A safety encoder measures the steering angle of a drive wheel by following the toothed slewing ring. This part links the two. Heights are from the ring's lower face.

- Ring: 96 external teeth, module 2.5, 20° pressure angle, from 0 to 25 mm high. Its teeth are 0.12 mm thinner than nominal.
- The encoder's axis is parallel to the ring's, 142.5 mm away. Its 10 mm shaft comes down from above and ends at 13 mm. It has a flat 4.5 mm from its axis, from 13 to 31 mm.
- A plate lies above, its underside at 28 mm, with a 36 mm bore round the shaft. The encoder's body fills the bore from 33 mm up.
- The ring turns ±120° at 60°/s. The only load is the encoder's own friction.
- No lubrication, as grease would collect dust. It must come off without removing the encoder.
- 200 a year.

The centre distance fixes the tooth count: 2 × 142.5 / 2.5 − 96 = 18, just enough to avoid undercut at 20°. The gear makes 5.3 turns for each turn of the ring.

It carries almost no torque and must run dry, so acetal suits it. The blank is turned and the teeth are hobbed. At 200 a year a mould doesn't pay. The teeth are 0.12 mm thinner than nominal for play, and so are the ring's. Together that is 0.24 mm at the ring's pitch radius of 120 mm, which costs about 0.11° of steering angle.

The toothed part is 12 mm wide, well inside the ring's 25. A 26 mm hub adds 10 mm above it and rises into the plate's 36 mm bore. An M4 set screw sits in the hub 3 mm above the teeth, in the gap below the plate, where a key reaches it. It has 8 mm of thread in the acetal and presses on the shaft's flat. The 10 mm bore has a 0.5 mm lead-in.

The part in build123d (millimetres):

```python
"""Encoder gear. Its lower face is at z = 0, 10 mm above the ring's lower face."""

import math
from build123d import *

HEAVY = 15
MODULE = 2.5
PINION_TEETH = 18
BACKLASH = 0.12
ENCODER_GEAR_W = 12
ENCODER_SHAFT = 10
ENCODER_HUB_D = 26
ENCODER_HUB_L = 10
SET_SCREW_Z = 15
LEAD_IN = 0.5
UP = (Align.CENTER, Align.CENTER, Align.MIN)
DOWN = (Align.CENTER, Align.CENTER, Align.MAX)


def gear(teeth, plane):
    """Involute spur gear of 20 degrees, with a tooth on +x."""
    pitch = MODULE * teeth / 2
    base, root, tip = pitch * math.cos(math.radians(20)), pitch - 1.25 * MODULE, pitch + MODULE
    involute = lambda r: math.sqrt((r / base) ** 2 - 1) - math.acos(base / r) if r > base else 0
    half = lambda r: (math.pi * MODULE / 2 - BACKLASH) / (2 * pitch) + involute(pitch) - involute(r)
    at = lambda r, angle: (r * math.cos(angle), r * math.sin(angle))
    low, step = max(base, root), 2 * math.pi / teeth
    radii = [low + (tip - low) * k / 4 for k in range(5)]
    with BuildSketch(plane) as wheel:
        with BuildLine() as rim:
            with BuildLine(mode=Mode.PRIVATE) as tooth:
                for side in (-1, 1):
                    Spline([at(r, side * half(r)) for r in radii])
                    if low > root:
                        Line(at(root, side * half(low)), at(low, side * half(low)))
                ThreePointArc(at(tip, -half(tip)), at(tip, 0), at(tip, half(tip)))
                ThreePointArc(at(root, half(low)), at(root, step / 2), at(root, step - half(low)))
            add([e.rotate(Axis.Z, 360 * k / teeth) for k in range(teeth) for e in tooth.edges()])
        add(Face(Wire(rim.edges())))
    return wheel.sketch


def holes(plane, places, d, depth=None):
    """Cuts holes of diameter d into the piece in hand, from plane against its normal; without a depth, through a sheet or plate."""
    with Locations(plane), Locations(*places):
        Cylinder(d / 2, depth or 2 * HEAVY, align=DOWN, mode=Mode.SUBTRACT)


def face(origin, normal):
    """An upright face that looks along normal: its x runs to the right as seen from outside, its y up."""
    return Plane(origin, x_dir=Vector(0, 0, 1).cross(Vector(normal)), z_dir=normal)


with BuildPart() as part:
    extrude(gear(PINION_TEETH, Plane.XY), ENCODER_GEAR_W)
    Cylinder(ENCODER_HUB_D / 2, ENCODER_GEAR_W + ENCODER_HUB_L, align=UP)
    with Locations((0, 0, ENCODER_GEAR_W + ENCODER_HUB_L)):
        CounterSinkHole(ENCODER_SHAFT / 2, ENCODER_SHAFT / 2 + LEAD_IN, 2 * HEAVY, 90)
    holes(face((-ENCODER_HUB_D / 2, 0, 0), (-1, 0, 0)), [(0, SET_SCREW_Z)], 4, ENCODER_HUB_D / 2)

result = part.part
```
